Between the motor and the slower gears of a micro servo, a gear turns freely on a 0.6 mm steel pin at up to 9,700 rpm and carries 1.2 mN m at stall. Heights are from its thrust pad, which is 1.1 mm across: the motor's 10-tooth pinion (module 0.15, shift +0.4) stands 3.225 mm away with teeth from 0.9 to 2.3 and is to be slowed 3.3:1, and the next wheel, of 43 teeth (module 0.15, shift −0.4), stands 3.975 mm away from 0 to 0.8 and is to be slowed 4.3:1, all with 25° pressure angle. A cover boss lies at 2.0, and that next wheel's own pinion comes within 2.70 mm of the pin's axis above 0.8; the gears are lightly greased, and 200,000 are needed a year.

Two meshes at different heights ask for a wheel and a pinion in one piece. The motor's teeth stand high and the next wheel lies on the deck, so the pinion is underneath.

Its load is 1.2 / 0.75 = 1.6 N, or 13 MPa over 0.8 × 0.15 before the tooth form. The estimated root stress is 33 MPa, half of what acetal bears. Acetal also runs well on a steel pin, and injection moulding gives both sets of teeth at once.

- The 10-tooth pinion is 1.1 long, which lifts the wheel 0.3 clear of the wheel below.
- The 33-tooth wheel is 0.8 wide and 5.2 across the tips, so it passes the neighbouring pinion by 0.1.
- The gear is 1.9 high in all and floats by 0.1 under the boss.
- The bore is 0.62, for 0.02 of play.
- The gate breaks off in a dimple 0.15 deep in the wheel's flat face, where its stub can't rub.

The model, in build123d:

```python
"""First gear."""

from collections import namedtuple
from math import acos, cos, pi, radians, sin, tan
from build123d import *

SMALL_LEAD_IN = 0.2
BREAK = 0.1
Stage = namedtuple("Stage", "module pinion wheel shift pinion_addendum wheel_addendum")  # the wheel's shift is the pinion's negative
STAGES = [Stage(0.15, 10, 33, 0.4, 0.9, 1.15), Stage(0.15, 10, 43, 0.4, 0.9, 1.15), Stage(0.2, 10, 32, 0.5, 0.85, 1.2),
          Stage(0.2, 11, 31, 0.45, 0.9, 1.15), Stage(0.3, 8, 20, 0.1, 1, 0.9)]
PRESSURE_ANGLE, BACKLASH = 25, 0.02  # the two gears share the backlash
TIP_CLEARANCE, ROOT_ROUND, TOOTH_LEAD_IN = 0.25, 0.3, 0.7  # in modules
WHEEL_GAP = 0.3
RUN_PLAY = 0.02
GEAR2_WHEEL = 0.8
GEAR1_PINION = GEAR2_WHEEL + WHEEL_GAP
GEAR1_WHEEL = 0.8
GEAR1_GATE_R = 1.4
DIMPLE_D = 1
DIMPLE_DEEP = 0.15
PIN_B_D = 0.6
UP = (Align.CENTER, Align.CENTER, Align.MIN)


def level(z):
    return Plane.XY.offset(z)


def polar(r, angle):
    return r * cos(angle), r * sin(angle)


def tip_radius(stage, pinion):
    return stage.module * (stage.pinion / 2 + stage.pinion_addendum + stage.shift if pinion else stage.wheel / 2 + stage.wheel_addendum - stage.shift)


def gear_outline(z, stage, pinion):
    """Involute teeth with round roots, the first tooth on +X. Inside the base circle the flanks are radial."""
    m, teeth, shift = (stage.module, stage.pinion, stage.shift) if pinion else (stage.module, stage.wheel, -stage.shift)
    alpha = radians(PRESSURE_ANGLE)
    base, tip = m * teeth / 2 * cos(alpha), tip_radius(stage, pinion)
    root = m * (stage.pinion + stage.wheel) / 2 - tip_radius(stage, not pinion) - TIP_CLEARANCE * m
    foot = root + ROOT_ROUND * m

    def half_tooth(r):
        roll = acos(min(base / r, 1))
        return (pi / 2 + 2 * shift * tan(alpha) - BACKLASH / m / 2) / teeth + tan(alpha) - alpha - tan(roll) + roll

    radii = [foot + (tip - foot) * k / 9 for k in range(10)]
    with BuildSketch(level(z)) as outline:
        with BuildLine():
            for k in range(teeth):
                middle, pitch = 2 * pi * k / teeth, 2 * pi / teeth
                rising = [polar(r, middle - half_tooth(r)) for r in radii]
                falling = [polar(r, middle + half_tooth(r)) for r in reversed(radii)]
                Spline(*rising)
                ThreePointArc(rising[-1], polar(tip, middle), falling[0])
                Spline(*falling)
                ThreePointArc(falling[-1], polar(root, middle + pitch / 2), polar(foot, middle + pitch - half_tooth(foot)))
        make_face()
    return outline.sketch


def end_chamfer(z, r, size, way=1):
    """The ring that a chamfer takes off an end of radius r at height z, which looks up (way 1) or down (way -1)."""
    with BuildPart() as ring:
        with BuildSketch(Plane.XZ):
            Polygon((r - size, z), (r + BREAK, z), (r + BREAK, z - way * (size + BREAK)), align=None)
        revolve(axis=Axis.Z)
    return ring.part


def mouth(at, z, d, size, way=1):
    """The cone that a lead-in takes out of a hole of diameter d, which opens upward (way 1) or downward (way -1) at height z."""
    with BuildPart() as cone:
        with Locations(Plane((*at, z), z_dir=(0, 0, -way))):
            Cone(d / 2 + size, d / 2 - BREAK, size + BREAK, align=UP)
    return cone.part


def dimple(r, z, way):
    """The hollow for a gate, in a face at height z that looks up (way 1) or down (way -1)."""
    with BuildPart() as hollow:
        with Locations(Plane((r, 0, z), z_dir=(0, 0, -way))):
            Cone(DIMPLE_D / 2, DIMPLE_D / 2 - DIMPLE_DEEP, DIMPLE_DEEP, align=UP)
    return hollow.part


wheel = STAGES[0]
wheel_wide = GEAR1_WHEEL
pinion = STAGES[1]
pinion_wide = GEAR1_PINION
shaft = PIN_B_D
gate_r = GEAR1_GATE_R
pinion_below = True

high = wheel_wide + pinion_wide
free_end, way = (0, -1) if pinion_below else (high, 1)
with BuildPart() as gear:
    extrude(gear_outline(0 if pinion_below else wheel_wide, pinion, True), amount=pinion_wide)
    add(end_chamfer(free_end, tip_radius(pinion, True), TOOTH_LEAD_IN * pinion.module, way), mode=Mode.SUBTRACT)
    extrude(gear_outline(pinion_wide if pinion_below else 0, wheel, False), amount=wheel_wide)
    Cylinder((shaft + RUN_PLAY) / 2, high, align=UP, mode=Mode.SUBTRACT)
    add(mouth((0, 0), 0, shaft + RUN_PLAY, BREAK if pinion_below else SMALL_LEAD_IN, -1), mode=Mode.SUBTRACT)
    add(dimple(gate_r, high - free_end, -way), mode=Mode.SUBTRACT)

result = gear.part
```
